This plate holds a gearmotor and its belt idler above a robot's main plate. Two per robot make 50 a year, and the same plate must suit both motors.

Coordinates are in mm from the robot's centre, heights from the plate's underside.

- Gearhead, hanging below: 45 mm pilot, 4 mm high, centred at (267.5, 126.5); four M6 threads on a 63 mm circle, first at 45 degrees.
- Supports below for M8 screws at (303, 72), (205, −2) and (211, 141).
- Idler: an M8 post on a T-nut for a 10 mm slot, 15 mm long, that bears on the underside. It moves along y = 40, with at least 15 mm of travel about x = 245, and must be adjustable by a screw while the belt is tight.
- The pinion starts 16 mm up, the belt at 19 mm.

The belt pulls the pinion with up to 940 N either way. The heavier motor weighs 6.7 kg. Nothing may reach beyond a 340 mm radius.

Motor and idler share one plate, so the pull of the belt between them closes within it. The supports take the rest. It is laser-cut from 8 mm 6061, with the gearhead's screw holes and one thread made in a jig. Eight millimetres leaves 8 mm under the pinion and takes the whole 4 mm pilot in a 45.3 mm hole.

The idler slot is 44 × 10.3 mm, which gives the T-nut about 22 mm of travel. A jack screw pushes the nut along. Its M4 thread runs through the plate's edge at mid-thickness, 12 mm long, with 2 mm of metal above and below. The outline has a straight edge at x = 279 for it.

The motor's axis lies 22 mm outside the line through two of the supports. That adds only 66 N × 22 mm = 1.5 N m, which the clamped M8 screws hold easily.

The outer corners follow the body and stay inside 338 mm. All corners are rounded to 8 mm.

CAD program (CadQuery, mm):

```python
"""Motor plate."""

import cadquery as cq

MOTOR_AT = (267.5, 126.5)  # the motor's axis
MOTOR_PLATE_T = 8
MOTOR_PILOT = 45
MOTOR_FEET = [(303, 72), (205, -2), (211, 141)]
JACK_X = 279
MOTOR_PLATE_OUTLINE = [(JACK_X, 22), (JACK_X, 54), (315, 58), (312, 128), (283, 170), (246, 165), (227, 150), (198, 160), (194, -14), (222, -14)]
IDLER_SLOT_AT, IDLER_SLOT = (245, 40), (44, 10.3)
CLEAR = {3: 3.4, 4: 4.5, 5: 5.5, 6: 6.6, 8: 9}

plate = (
    cq.Workplane("XY")
    .polyline(MOTOR_PLATE_OUTLINE)
    .close()
    .extrude(MOTOR_PLATE_T)
    .edges("|Z")
    .fillet(8)
)

piece = (
    plate.faces(">Z")
    .workplane(origin=(0, 0, 0))
    .pushPoints([MOTOR_AT])
    .hole(MOTOR_PILOT + 0.3)
    .pushPoints([IDLER_SLOT_AT])
    .slot2D(*IDLER_SLOT)
    .cutThruAll()
    .pushPoints(MOTOR_FEET)
    .hole(CLEAR[8])
    .center(*MOTOR_AT)
    .polarArray(63 / 2, 45, 360, 4)
    .hole(CLEAR[6])
)

jack_hole = (
    cq.Workplane("YZ", origin=(JACK_X, IDLER_SLOT_AT[1], MOTOR_PLATE_T / 2))
    .circle(4 / 2)
    .extrude(-(JACK_X - IDLER_SLOT_AT[0] - IDLER_SLOT[0] / 2 + 1))
)

result = piece.cut(jack_hole)
```
